This piece is one upper wall of a linear axis, and a thin steel sealing strip lies on its top. Take y from the axis's middle plane and z from its underside.

The base is 498 mm long. Its shoulder is at z 40, with a ridge up to z 42 between y 24 and 25.75. Against each end of the base stands a block that also shuts in the wall's end. It reaches inward and offers a flat face at y 25 with an M3 thread at z 58, 5.5 mm from the base's end. The strip's underside is at z 74 and its edge at y 24; a glued magnet strip, 3 x 1.5 mm, centred at y 22.4, holds it down.

The carriage passes at y 22 up to z 63, at y 18.5 above z 67, and over the top at z 74.6. The round flange of its ball nut reaches further out, to y 24 at z 48. Bolt washers on the shoulder begin at y 29. The wall must come off sideways. It carries only the strip and knocks, indoors. We need 3,000 a year, for both sides.

The section is the same from end to end, so this is a 6063-T6 extrusion, sawn to 497.4 mm and anodised. That leaves 0.3 mm free at each end.

The wall is 2.5 mm thick, from y 25 to 27.5. Its foot thins to 1.5 mm and stands outside the ridge with 0.25 mm of play, so the ridge locates it but lets it off sideways. The mounting bolts do not: the foot meets their washers after 1.5 mm. On a mounted axis, that side's five bolts must come out before the wall does.

The head widens inward to y 19.5, 1 mm from the carriage, and outward to y 28.5, 0.5 mm from the washers. A groove 3.4 mm wide and 1.7 mm deep sinks the magnet 0.2 mm below the strip, so the strip lies on aluminium and not on the magnet. Below the groove 2.3 mm of metal remains.

Countersunk M3 holes at both ends let the screw heads sit flush. They are symmetric about the middle, so one piece turned end for end serves either side.

CAD program (FreeCAD, mm):

```python
"""Side cover."""

import math

import FreeCAD as App
import Part
from FreeCAD import Vector

BASE_L = 498
SHOULDER_Z = 40
DECK_Z = 74  # the strip lies here
SIDES = (-1, 1)
CLEAR = {3: 3.4, 4: 4.5, 5: 5.5}
SINK_D = 6.8
RIDGE_Z, FOOT_T, FOOT_PLAY = 42, 1.5, 0.25  # a side cover's foot laps a ridge, and comes off sideways
SIDE_COVER_L = BASE_L - 0.6
WALL_IN, WALL_OUT = 25, 27.5
HEAD_Y, HEAD_Z = 28.5, 67
SLOT_Y, LIP_Z = 19.5, 70
MAGNET_Y, MAGNET_W, MAGNET_T, MAGNET_PLAY = 22.4, 3, 1.5, 0.2
MAGNET_Z = DECK_Z - MAGNET_T - MAGNET_PLAY
SIDE_SCREW_X, SIDE_SCREW_Z = 5.5, 58


def profile(corners, x):
    """A face across x, of an outline with rounded corners."""
    points = [Vector(x, y, z) for y, z, _ in corners]
    rounds = []
    for i, (_, _, r) in enumerate(corners):
        p = points[i]
        if not r:
            rounds.append((p,))
            continue
        back = (points[i - 1] - p).normalize()
        ahead = (points[(i + 1) % len(points)] - p).normalize()
        half = back.getAngle(ahead) / 2
        reach = r / math.tan(half)
        middle = p + (back + ahead).normalize() * (r / math.sin(half) - r)
        rounds.append((p + back * reach, middle, p + ahead * reach))

    edges = []
    for i, corner in enumerate(rounds):
        if len(corner) == 3:
            edges.append(Part.Arc(*corner).toShape())
        following = rounds[(i + 1) % len(rounds)]
        edges.append(Part.LineSegment(corner[-1], following[0]).toShape())
    return Part.Face(Part.Wire(edges))


def hole(point, way, d, depth, lead_in=0):
    tool = Part.makeCylinder(d / 2, depth, point, way)
    if lead_in:
        tool = tool.fuse(Part.makeCone(d / 2 + lead_in, d / 2, lead_in, point, way))
    return tool


def countersunk(point, way, depth):
    return hole(point, way, CLEAR[3], depth, (SINK_D - CLEAR[3]) / 2)


def side_cover_section():
    left, right = (MAGNET_Y + s * (MAGNET_W / 2 + MAGNET_PLAY) for s in SIDES)
    foot, lap = SHOULDER_Z + FOOT_PLAY, RIDGE_Z + FOOT_PLAY
    return [(WALL_IN, lap, 0.3), (WALL_OUT - FOOT_T, lap, 0.3), (WALL_OUT - FOOT_T, foot, 0.4), (WALL_OUT, foot, 0.4), (WALL_OUT, HEAD_Z - 2, 3), (HEAD_Y, HEAD_Z, 1), (HEAD_Y, DECK_Z, 1),
            (right, DECK_Z, 0), (right, MAGNET_Z, 0), (left, MAGNET_Z, 0), (left, DECK_Z, 0), (SLOT_Y, DECK_Z, 0.4), (SLOT_Y, LIP_Z, 0.5), (WALL_IN, LIP_Z, 1.5)]


part = profile(side_cover_section(), -SIDE_COVER_L / 2).extrude(Vector(SIDE_COVER_L, 0, 0))
for s in SIDES:
    point = Vector(s * (BASE_L / 2 - SIDE_SCREW_X), WALL_OUT, SIDE_SCREW_Z)
    part = part.cut(countersunk(point, Vector(0, -1, 0), WALL_OUT - WALL_IN))

result = part.removeSplitter()
Part.show(result)
```
